- Job: holds the stem of one swivel castor upright on the base plate of a wheeled therapy cart.
- Datum: underside of the base plate, on the stem's axis.
- Base plate: steel, 10 mm thick, with a 28.4 mm hole.
- Castor stem: 27.76 mm in diameter, 100 mm tall, with an M6 threaded cross hole 30 mm above the datum.
- Room: a lock lever swings past, close beside the stem; its tip comes down to 53 mm above the datum.
- Load: up to 600 N on the wheel, 30 mm off the stem's axis, so 18 N m of bending.
- Environment: indoors, close to a floor that is mopped.
- Needed: 800 a year.

The plate alone guides the stem over only 10 mm, so the socket has to add height. I use a sawn length of precision steel tube, 28 mm in bore, which takes the stem with 0.24 mm of play and needs no boring.

It is 40 mm long and stands on the plate, so it ends 50 mm above the datum, 3 mm below the lever's tip. Over that length the 18 N m becomes a pair of side forces of about 450 N. The 3 mm wall gives a section modulus of about 2,080 mm³, hence 9 MPa at the foot.

One 6.6 mm cross hole, 20 mm up the tube, lets the M6 screw reach the stem. S235 welds readily to the plate; a mandrel through the plate's hole keeps the two in line. The coat goes on afterwards with the plate's, with the tube's bore plugged: 0.08 mm of paint a side would take 0.16 mm of the stem's 0.24 mm of play. The bare bore is greased when the castor goes in.

The part in CadQuery (millimetres):

```python
"""Stem socket. Welded on the base plate, over a mandrel through the plate's hole."""

import cadquery as cq

STEM_D = 28
STEM_SCREW_H = 30
STEM_SOCKET = (3, 40)
PLATE_T = 10
METRIC = {2.5: (0.45, 2.9, 4.5, 2), 3: (0.5, 3.4, 5.5, 2.5), 4: (0.7, 4.5, 7, 3), 5: (0.8, 5.5, 8.5, 4), 6: (1, 6.6, 10, 5), 8: (1.25, 9, 13, 6), 10: (1.5, 11, 16, 8)}

wall, length = STEM_SOCKET
tube = (
    cq.Workplane("XY", origin=(0, 0, PLATE_T))
    .circle(STEM_D / 2 + wall)
    .circle(STEM_D / 2)
    .extrude(length)
)

STEM_SCREW = cq.Workplane("YZ", origin=(0, 0, STEM_SCREW_H)).circle(METRIC[6][1] / 2).extrude(STEM_D)

result = tube.cut(STEM_SCREW)
```
